This is the body of a driven roller that grips a tree trunk, with its motor inside. Lengths z count from the roller's middle; the motor enters from the negative end.

- Outside: a bonded rubber tread from z = −78 to 78, 3 mm thick measured radially, whose surface lies on an arc from 56 mm diameter at the middle to 112 mm at z = ±80.
- A ball bearing of 40 × 52 × 7 sits at z = −80 to −73.
- The motor's fixed housing, 39.6 mm across, reaches z = 21.5.
- The axle is a 19 mm hexagon from z = 22.5 to 48, then a 12 mm journal. Its bearing's inner ring, 17 mm across, starts at z = 95, behind a 23 mm opening that starts at z = 91.
- Load: 450 N across the roller, 15 N m from the brake.
- Wet, muddy work. 3,000 a year.

The waist is the tight place. Under the tread the core is 50 mm across, and the motor's housing needs a bore of about 42 mm to turn round it freely, so some 4 mm of wall is left. Glass-filled polyamide is stiff enough for that, and moulding gives the hourglass, hub and spokes in one piece.

Toward the rims a solid body would sink and weigh too much. There the skin is 2 mm measured radially, which on the slope near the rims leaves 1.6 mm square to its surface. Six spokes, 2.4 mm thick at the root and 1.35 mm at their outer end, carry it at the open end; at the motor's end it stands clear of a separate tube that holds the bearing. Both hollows open along the axis, so plain cores form them.

A 3 mm web at z = 23 joins skin and hub. The hexagon socket is 25 mm long and takes the brake's torque by form; the 27 mm hub leaves at least 2.2 mm over its corners. Without draft the socket would grip its core in the mould over all that length, so its flats open toward the motor by 0.25° each, from 19.05 mm across at z = 48 to 19.27 mm at z = 23. The axle therefore bears mainly at the deep end, where the root of the nose stiffens the hub. A 17 mm nose runs on to z = 95 and meets the bearing's inner ring. The large bearing's seat is bored after moulding, 0.08 mm under size, against a 1 mm shoulder.

The model, in CadQuery:

```python
"""Drive core."""

import math
import cadquery as cq

PIN_DRAFT = 0.6
CORNER_R, SMALL_CORNER_R, ROOT_R = 1.5, 1, 0.8  # inside mouldings: between walls of 3 mm, between thinner walls and ribs, and at the feet of bosses
PLASTIC_PRESS = 0.08
WALL = 3
DRIVE_ROLLER = (80, 28, 56, 56, 25)
LIP = 2
LIP_DRAFT = 0.8
TREAD = 3
CORE_WALL = 2
SPOKES, SPOKE = 6, 2.4
CUP_NOSE = 39.6
RING_BEARING, RING_AT = (40, 52, 7), -DRIVE_ROLLER[0]  # 6808, in the motor's end of the roller
RING_HUB_D, RING_HUB_ROOT = 56, -42  # the tube that carries it in the core
AXLE_BEARING, AXLE_BEARING_AT = (12, 28, 8), 95  # 6001
AXLE_HEX, HEX_DRAFT = 19, 0.25  # the draft is that of each flat in the axle's socket
AXLE_SHOULDER = 48
WEB_AT, HUB_D, NOSE_D = 23, 27, 17


def tan(degrees):
    return math.tan(math.radians(degrees))


def crown(roller, z):
    """The tread's radius at z: an arc from the waist to the rims."""
    half, waist, rim = roller[:3]
    arc = (half ** 2 + (rim - waist) ** 2) / (2 * (rim - waist))
    return waist + arc - math.sqrt(arc ** 2 - z ** 2)


def contour(roller, under, z0, z1):
    """Start, middle and end of the arc that lies so far under the tread, as (radius, z)."""
    return [(crown(roller, z) - under, z) for z in (z0, (z0 + z1) / 2, z1)]


def core_skin(roller):
    """The outside of the core, with the nose that carries the axle's bearing."""
    half, _, rim = roller[:3]
    end = half - LIP - LIP_DRAFT
    section = (
        cq.Sketch()
        .segment((0, -half), (rim, -half))
        .segment((rim, LIP - half))
        .segment((crown(roller, end) - TREAD, -end))
        .arc(*contour(roller, TREAD, -end, end))
        .segment((rim, half - LIP))
        .segment((rim, half))
        .segment((NOSE_D / 2 + (AXLE_BEARING_AT - half) * tan(0.8), half))
        .segment((NOSE_D / 2, AXLE_BEARING_AT))
        .segment((0, AXLE_BEARING_AT))
        .close()
        .assemble()
        .vertices(cq.selectors.BoxSelector((rim - 16, -half, -1), (rim - 1, half, 1)))
        .fillet(CORNER_R)
    )
    return cq.Workplane("XZ").placeSketch(section).revolve(360, (0, 0, 0), (0, 1, 0))


def spoked_end(roller, floor, hub):
    """The pockets between the spokes of a roller's +z end, round a hub given as (radius, z) from its end down to the floor."""
    half = roller[0]
    start, middle, end = contour(roller, TREAD + CORE_WALL, floor, half + 1)
    room = (
        cq.Workplane("XZ")
        .moveTo(*start)
        .threePointArc(middle, end)
        .polyline(hub, includeCurrent=True)
        .close()
        .revolve(360, (0, 0, 0), (0, 1, 0))
    )
    spoke = cq.Workplane("XY", origin=(0, 0, floor - 1)).rect(140, SPOKE).extrude(half + 3 - floor, taper=PIN_DRAFT)
    pockets = room
    for k in range(SPOKES // 2):
        pockets = pockets.cut(spoke.rotate((0, 0, 0), (0, 0, 1), k * 360 / SPOKES))
    pockets = pockets.edges("not >Z").fillet(SMALL_CORNER_R)
    above = cq.Workplane("XY", origin=(0, 0, half - 5)).circle(2 * half).extrude(7)
    return pockets.union(room.intersect(above))  # the spokes end short of the rim


def motor_end():
    """The hollow of the motor's end."""
    half, seat, wide = DRIVE_ROLLER[0], RING_BEARING[1] - PLASTIC_PRESS, RING_BEARING[2]
    bore = CUP_NOSE / 2 + 1
    start, middle, end = contour(DRIVE_ROLLER, TREAD + CORE_WALL, -half - 1, RING_HUB_ROOT)
    hollow = (
        cq.Workplane("XZ")
        .moveTo(0, -half - 1)
        .lineTo(*start)
        .threePointArc(middle, end)
        .lineTo(RING_HUB_D / 2 + 0.4, RING_HUB_ROOT)
        .lineTo(RING_HUB_D / 2, RING_AT)
        .lineTo(seat / 2 + 0.4, RING_AT)
        .lineTo(seat / 2, RING_AT + 0.5)
        .lineTo(seat / 2, RING_AT + wide)
        .lineTo(seat / 2 - 1, RING_AT + wide)
        .lineTo(seat / 2 - 1.4, RING_HUB_ROOT + 7)
        .lineTo(bore + 1.2, RING_HUB_ROOT + 19)
        .lineTo(bore + 0.3, -8)
        .lineTo(bore, WEB_AT)
        .lineTo(0, WEB_AT)
        .close()
        .revolve(360, (0, 0, 0), (0, 1, 0))
    )
    for floor, radius in ((RING_HUB_ROOT, ROOT_R), (WEB_AT, SMALL_CORNER_R)):
        hollow = hollow.edges(cq.selectors.BoxSelector((-1, -1, floor - 0.1), (1, 1, floor + 0.1))).fillet(radius)
    return hollow


def axle_socket():
    """The axle's hexagon, which opens toward the motor."""
    across, depth = AXLE_HEX + 0.05, AXLE_SHOULDER - WEB_AT + 1
    return (
        cq.Workplane("XY", origin=(0, 0, WEB_AT - 1))
        .polygon(6, (across + 2 * depth * tan(HEX_DRAFT)) / math.cos(math.pi / 6))
        .workplane(offset=depth)
        .polygon(6, across / math.cos(math.pi / 6))
        .loft(ruled=True)
        .rotate((0, 0, 0), (0, 0, 1), 30)
    )


def axle_bore():
    """The bore through the nose, which widens toward its end."""
    radius, length = (AXLE_BEARING[0] + 0.1) / 2, AXLE_BEARING_AT - AXLE_SHOULDER
    return cq.Workplane(
        obj=cq.Solid.makeCone(radius, radius + length * tan(PIN_DRAFT), length, cq.Vector(0, 0, AXLE_SHOULDER), cq.Vector(0, 0, 1))
    )


hub = [
    (NOSE_D / 2 + 0.5, DRIVE_ROLLER[0] + 1),
    (NOSE_D / 2 + 0.9, AXLE_SHOULDER + 5),
    (HUB_D / 2 - 0.3, AXLE_SHOULDER + 3),
    (HUB_D / 2, WEB_AT + WALL),
]

result = (
    core_skin(DRIVE_ROLLER)
    .cut(motor_end())
    .cut(axle_socket())
    .cut(spoked_end(DRIVE_ROLLER, WEB_AT + WALL, hub))
    .cut(axle_bore())
)
```
